Between the two stages of a planetary gearbox, this part gathers the torque of three planets and passes it to the next stage's sun, at up to about 260 rpm in grease. The planets turn on hardened 3 mm rollers that stand 4.8 mm out of its rear side on a 16 mm circle, each with 62 N acting 2.55 mm from that side; the sun has a knurled shank of 6 mm on the axis at the front and takes 1.5 Nm. The planet rows leave 3.3 mm between them, the ring gear's tooth tips leave 22.5 mm across, and 10,000 carriers are made a year.

A flat disc with four holes suits pressing and sintering: the tool forms disc and holes, and countersinking and reaming follow in one jig, because the holes' spacing sets how evenly the planets share load.

The disc is 3 mm thick, which leaves 0.3 mm between the planet rows, and 22 mm across, which leaves 0.25 mm to the ring's teeth.

The roller holes are reamed to 2.985 mm, so the rollers hold by their press fit alone. At 62 N the edge pressure in a hole is about 75 MPa. Outside each hole 1.5 mm of metal remains.

The centre hole is 5.92 mm, 0.08 mm under the sun's shank, and the disc stays soft so that the knurl can bite. All four holes have a 90 degree lead-in on the front face, since rollers and sun are all pressed in from there.

The part in CadQuery (millimetres):

```python
"""First carrier."""

import cadquery as cq

EDGE = 0.3
PLANETS, PIN_CIRCLE = 3, 16.0
PIN_D = 3.0
PIN_HOLE = 2.985
CARRIER_D = 22.0
FIRST_CARRIER_T = 3.0
SUN_SHANK_D, SUN_GRIP = 6.0, 0.08  # knurled


def carrier_plate(thickness):
    """The pins go in from the top face, until the flat ram lands on it."""
    return (
        cq.Workplane("XY")
        .circle(CARRIER_D / 2)
        .extrude(thickness)
        .faces(">Z")
        .workplane(origin=(0, 0, thickness))
        .polarArray(PIN_CIRCLE / 2, 0, 360, PLANETS)
        .cskHole(PIN_HOLE, PIN_D + 2 * EDGE, 90)
    )


result = (
    carrier_plate(FIRST_CARRIER_T)
    .faces(">Z")
    .workplane(origin=(0, 0, FIRST_CARRIER_T))
    .cskHole(SUN_SHANK_D - SUN_GRIP, SUN_SHANK_D + 2 * EDGE, 90)
)
```
